Design the small gear on the drive motor of a survey boat. It turns the propeller shaft's wheel at half the motor's speed.

Distances are from the motor's mounting face, along its shaft:

- Shaft: 5 mm across, 22 mm long, with a flat 2 mm from the axis, from 4 mm to the end.
- A mounting wall fills the first 4 mm. Four M3 screw heads, 5.5 mm across, stand 3 mm proud of it on a 25 mm circle.
- Wheel: acetal, 44 teeth, module 1, 20 degrees, its teeth from 13 to 21 mm; axes 33 mm apart.
- 6,000 rpm, both ways; 0.475 N m at peak.
- Damp air, little grease, 30 a year.
- It must come off the shaft with a hand tool.

Half speed against 44 teeth means 22 teeth, and module 1 then gives exactly the 33 mm between axes. At peak the teeth carry 0.475 / 0.011 = 43 N, which is light work for steel. Damp decides the material: 303 stainless doesn't rust and cuts freely.

The teeth are 12 mm in radius at their tips and would strike the motor's screw heads, so they start 12 mm from the motor's face. A hub 14 mm across and 7 mm long fills the space behind and passes between the heads with 2.7 mm to spare. It also takes an M3 set screw, which bears on the shaft's flat and comes undone with a key.

The toothed part is 10 mm wide against the wheel's 8, so 1 mm of misplacement either way costs no contact. Each tooth is 0.08 mm thin for backlash. The blank is turned and reamed, then hobbed on its bore so that the teeth run true.

The part in CadQuery (millimetres):

```python
"""Pinion. z runs along the motor's shaft from the hub's end, which stands 5 mm from the motor's mounting face."""

import math
import cadquery as cq


def sin(degrees):
    return math.sin(math.radians(degrees))


def cos(degrees):
    return math.cos(math.radians(degrees))


def tan(degrees):
    return math.tan(math.radians(degrees))


MODULE = 1
PINION_TEETH = 22
BACKLASH = 0.08
HUB_D = 14
PINION_HUB, PINION_FACE = 7, 10
MOTOR_SHAFT = 5


def polar(r, angle):
    return (r * cos(angle), r * sin(angle))


def gear_outline(teeth):
    """Involute teeth of 20 degrees, one of them on +x."""
    pitch = MODULE * teeth / 2
    base, root, tip = pitch * cos(20), pitch - 1.25 * MODULE, pitch + MODULE

    def half_angle(r):
        roll = math.acos(min(base / r, 1))
        return math.degrees((math.pi * MODULE / 2 - BACKLASH) / (2 * pitch) + tan(20) - math.radians(20) - math.tan(roll) + roll)

    radii = [max(base, root) + (tip - max(base, root)) * k / 4 for k in range(5)]
    step = 360 / teeth
    outline = cq.Workplane("XY").moveTo(*polar(root, -half_angle(root)))
    for k in range(teeth):
        middle = 360 * k / teeth
        rising = [polar(r, middle - half_angle(r)) for r in radii]
        falling = [polar(r, middle + half_angle(r)) for r in reversed(radii)]
        if root < base:
            outline = outline.lineTo(*rising[0])
        outline = (
            outline.spline(rising[1:], includeCurrent=True)
            .threePointArc(polar(tip, middle), falling[0])
            .spline(falling[1:], includeCurrent=True)
        )
        if root < base:
            outline = outline.lineTo(*polar(root, middle + half_angle(root)))
        outline = outline.threePointArc(
            polar(root, middle + step / 2), polar(root, middle + step - half_angle(root))
        )
    return outline.close()


gear = gear_outline(PINION_TEETH).extrude(PINION_FACE).translate((0, 0, PINION_HUB))

pinion_screw = (
    cq.Workplane("XZ", origin=(0, 0, PINION_HUB / 2))
    .circle(3 / 2)
    .extrude(-HUB_D)
)

result = (
    cq.Workplane("XY")
    .circle(HUB_D / 2)
    .extrude(PINION_HUB)
    .union(gear)
    .faces("<Z")
    .workplane(origin=(0, 0, 0))
    .hole(MOTOR_SHAFT)
    .cut(pinion_screw)
)
```
